- Keeps dust in a robot vacuum's bin when the bin is carried to the waste basket.
- It covers the air inlet from inside: 56 mm wide, 15 mm high, corners of 3 mm, in a flat polycarbonate wall that is within 1° of upright.
- Air blows inward through the inlet while the robot runs. 20 Pa should open the flap by several millimetres, so that it costs little suction; without air it must fall shut.
- Free wall inside: 6 mm below the inlet, 7 mm above it up to the filter's box, and more than 30 mm to either side.
- Dust, hair, grit and some damp; it opens at every start for years.
- 200,000 a year.

A hinged plate would need a pin and a spring, and hair would jam it. A plain rubber sheet bonded along its top edge bends open and hangs shut by itself. EPDM stands damp and long flexing.

The sheet is 0.5 mm thick. Taking 3 MPa for the rubber's modulus and 17 mm of free length, 20 Pa over the inlet's 15 mm bends the lower edge about 5 mm. Stiffness grows with the cube of thickness, so at 1 mm it would move less than 1 mm.

It measures 60 x 21.5 mm. That overlaps the inlet by 2 mm at the sides and bottom, enough to lie shut on the wall. At the top it overlaps by 4.5 mm, which is the strip for the adhesive and stays clear of the filter's box. The corners are rounded to 3 mm.

The shape is flat, so a steel-rule die cuts it from sheet and no mould is needed.

The model, in CadQuery:

```python
"""Inlet flap."""

import cadquery as cq

NECK_Y = 28

thickness = 0.5

result = (
    cq.Workplane("XY")
    .center(0, (-9.5 + 12) / 2)
    .rect(2 * (NECK_Y + 2), 12 + 9.5)
    .extrude(thickness)
    .edges("|Z")
    .fillet(3)
)
```
